Two covers of an outdoor drone station meet at a vertical seam plane, and this part keeps rain out there, down to -10 °C and through frost; 5,000 are needed a year. It is bonded to a U-shaped ledge in the left cover, 16 mm behind the plane, which runs across the 583 mm wide roof and 104 mm down both ends, and is free from 5.6 to 17 mm inside the cover's outer face. The right cover has a matching recess whose floor lies 16 mm beyond the plane; the part must house a 6 x 2.5 mm heating cable that reaches 65 °C, and may take only about 5 N m of closing torque at hinges some 0.3 m away.

The seal must reach 32 mm from ledge to recess floor, yet yield to a light push. A solid block would be too stiff, so a firm rib does the reaching and a thin lip does the sealing.

EPDM at 40 Shore A stands weather and the 65 °C cable. The U is moulded in one piece, so its corners have no joints.

- The rib is 8.5 mm wide at its foot and stands 7.5 to 16 mm inside the outer face, within the ledge. It ends 11.5 mm past the seam plane.
- The lip is 1 mm thick and its free edge lies 18.4 mm past the plane, so the recess floor presses it by 2.4 mm. It leans inward by 3 mm and therefore folds instead of buckling.
- A groove 3.5 mm wide at its mouth is open to the ledge. It narrows with its draft to about 2.6 mm, just over the cable's 2.5 mm, so the cable is glued in, under 3 mm of rubber and close to the lip.

The part in build123d (millimetres):

```python
"""Seam seal, about the middle of the left cover's hinge axis: x runs to the roof, y along the axis, and z to the seam plane at z = 266."""

import math
from functools import cache
from build123d import *

DRAFT = 1
HINGE_X = 266
ROOF_U = 348
SEAM_W = HINGE_X
COVER_Y = 291.5
SHELL_EDGE = [(244, SEAM_W), (238, 100, 10), (156, 47, 14), (-14, 49, 7)]
REBATE = 16
RIB_RISE, RIB_IN, RIB_W, RIB_WALL = 11.5, 7.5, 8.5, 2.5
LIP_T = 1
LIP_LEAN = 3
LIP_SQUEEZE = 2.4


def sin(degrees):
    return math.sin(math.radians(degrees))


def tan(degrees):
    return math.tan(math.radians(degrees))


def outline(points):
    """A flat face through corners (a, b) or (a, b, radius)."""
    spots, turns = [Vector(p[0], p[1]) for p in points], []
    for k, (point, p) in enumerate(zip(points, spots)):
        r = point[2] if len(point) > 2 else 0
        a, b = (spots[k - 1] - p).normalized(), (spots[(k + 1) % len(spots)] - p).normalized()
        half = a.get_angle(b) / 2
        turns.append((p + a * (r / tan(half)), p + (a + b).normalized() * (r / sin(half) - r), p + b * (r / tan(half))) if r else (p,))
    edges = []
    for turn, following in zip(turns, turns[1:] + turns[:1]):
        if len(turn) == 3:
            edges.append(Edge.make_three_point_arc(*turn))
        if (following[0] - turn[-1]).length > 1e-6:
            edges.append(Edge.make_line(turn[-1], following[0]))
    face = Face(Wire(edges))
    return face if face.normal_at().Z > 0 else outline(points[::-1])


def slab(face, z0, z1, draft=0, on=Plane.XY):
    """The face extruded from z0 to z1 of a plane, narrowing on its way by the draft."""
    way = Vector(0, 0, abs(z1 - z0))
    solid = Solid.extrude_taper(face, way, draft) if draft else Solid.extrude(face, way)
    return on.location * Pos(0, 0, z0) * (solid if z1 > z0 else solid.mirror(Plane.XY))


SEAL_LOW, SEAL_MIDDLE, GROOVE_TOP = SEAM_W - REBATE, RIB_IN + RIB_W / 2, SEAM_W + RIB_RISE - 3


def seam_track(width, short=0, out=0):
    """A strip along the middle of the seal or that far outside it, that much shorter at its ends."""
    u, y, r, start = ROOF_U - SEAL_MIDDLE + out + width / 2, COVER_Y - SEAL_MIDDLE + out + width / 2, 5 + out, SHELL_EDGE[0][0] + short
    return outline([(start, -y), (u, -y, r + width / 2), (u, y, r + width / 2), (start, y), (start, y - width), (u - width, y - width, r - width / 2), (u - width, width - y, r - width / 2), (start, width - y)])


def heater_groove():
    return slab(seam_track(RIB_W - 2 * RIB_WALL, 3), SEAL_LOW, GROOVE_TOP, DRAFT)


@cache
def make_seam_seal():
    """A rib on the left cover that enters the right one's rebate, whose floor folds its leaning lip inward; 40 Shore A."""
    with BuildPart() as seal:
        add(slab(seam_track(RIB_W), SEAL_LOW, SEAM_W + RIB_RISE, DRAFT))
        loft([Pos(0, 0, SEAM_W + RIB_RISE) * seam_track(LIP_T, 1, LIP_LEAN), Pos(0, 0, SEAM_W + REBATE + LIP_SQUEEZE) * seam_track(LIP_T, 1)], ruled=True)
        add(heater_groove(), mode=Mode.SUBTRACT)
    return seal.part


result = make_seam_seal()
```
